One turn of a gear motor has to drive a film cutter forward 10 mm and let it return. Design the piece on the motor's spindle that does it.

All positions are from the spindle's axis. The spindle is 8 mm in diameter and plain. The cutter's tappet is acetal, 12 mm wide along the spindle, with a flat upright face that reaches from 6 mm below the axis to 11.5 mm above it. At rest this face is 5.5 mm from the axis; at full stroke it must be at 15.5 mm. Two springs hold the tappet against your part.

The springs reach 24 N, and film and friction add 15 N. The motor can give 700 N mm at 35 rpm. A fixed plate lies 16.5 mm above the axis.

Ethanol gets into this area during cleaning. Yearly need: 80.

A round disc bored off centre gives the whole motion, and a lathe can make it. The offset is half the stroke, 5 mm. The tappet starts 5.5 mm from the axis, so the diameter is 2 x (5.5 + 5) = 21 mm. The disc sweeps a radius of 15.5 mm and passes the plate above by 1 mm. Its contact point wanders 5 mm up and down, which stays on the tappet's face.

The reamed 8 mm bore leaves 1.5 mm of wall on the thin side. The M4 set screw therefore goes in from the thick side, through 11.5 mm of metal.

The disc is 20 mm long. The tappet uses 12 mm, with 1 mm spare at each side, and the screw's hole lies beyond that, so the tappet never runs over it.

Driving the cutter takes (24 + 15) x 5 = 195 N mm before cam friction, well within the motor's 700. Stainless 303 needs no coating against ethanol, so the running face stays bare metal on acetal.

The model, in CadQuery:

```python
"""Cutter cam. The origin is the disc's centre at one end; the spindle's axis runs along z at y = 5."""

import cadquery as cq

CUT_CAM = (21, 20)
STROKE = 10
CAM_BORE = 8
CAM_SCREW = 4

d, length = CUT_CAM
off = STROKE / 2

# A round piece along z, both ends chamfered.
cam = cq.Workplane("XY").circle(d / 2).extrude(length).edges("%CIRCLE").chamfer(0.3)

# The eccentric bore, and the screw hole from the thick side (-y) into it.
bore = cq.Workplane("XY").center(0, off).circle(CAM_BORE / 2).extrude(length)
screw = cq.Workplane("XZ", origin=(0, off, length - CAM_SCREW)).circle(4 / 2).extrude(d)

result = cam.cut(bore).cut(screw)
```
